A screw must clamp the main cables of a 200 A meter box, aluminium or copper, from 3.7 to 17.3 mm across. Heights count from the bottom of the cable's round seat, which is 18 mm wide. The aluminium cap above it is threaded 9/16-18 from 18 to 32. Crews use a 5/16 in hex key and 28 N m, which gives about 10 kN of thrust. Strands of the smallest cable must not escape beneath the point. Before use, the screw is run down to the seat and must still engage the cap. In some places an earthed wire runs close by, 52.7 above the seat, and the screw must end 8 below it with the largest cable clamped. The joint sees outdoor heat and cold. Six per box make 360,000 a year.

The length is caught between two limits. On a 17.3 mm cable the screw may end at 44.7 mm, so it can be at most 27 long. Run down to the seat, it must still reach into a thread that starts at 18. At 26 mm it ends 9.4 mm below the wire and keeps 8 mm of thread.

The point is an oval of 8 mm radius, smaller than the seat's 9, so it reaches the very bottom and leaves small strands no gap.

Aluminium 6061-T6 expands with the lug and cap, which keeps the clamp force steadier than steel would. It is headed in two blows, the point first and then the socket, and the thread is rolled. Tin and wax keep it from seizing in the cap.

The socket is 8 mm across and 11 deep. Beside it 68 mm² remains under the thread: 10,000 / 68 = 147 MPa from the thrust alone, under the 165 I allow. The key's torque adds to that, so the 28 N m needs a test.

The model, in OpenSCAD:

```openscad
// Wire screw.

$fn = 96;

WIRE_D = 14.29;
WIRE_KEY = 8;
WIRE_L = 26;
WIRE_SOCKET = 11;
OVAL_R = 8;  // the oval point reaches the bottom of the seat

eps = 0.01;
steps = 32;  // segments along the oval point's arc

// Height of the wire screw's point at the radius r.
function oval(r) = OVAL_R - sqrt(OVAL_R^2 - r^2);

module hexagon(across_flats, z, height) {
    translate([0, 0, z])
        linear_extrude(height)
            circle(r = across_flats / 2 / cos(30), $fn = 6);
}

r = WIRE_D / 2;
oval_angle = asin(r / OVAL_R);

difference() {
    rotate_extrude()
        polygon(concat(
            [for (i = [0 : steps - 1])
                let (a = oval_angle * i / steps)
                [OVAL_R * sin(a), OVAL_R * (1 - cos(a))]],
            [[r, oval(r)], [r, WIRE_L], [0, WIRE_L]]
        ));
    hexagon(WIRE_KEY, WIRE_L - WIRE_SOCKET, WIRE_SOCKET + eps);
}
```
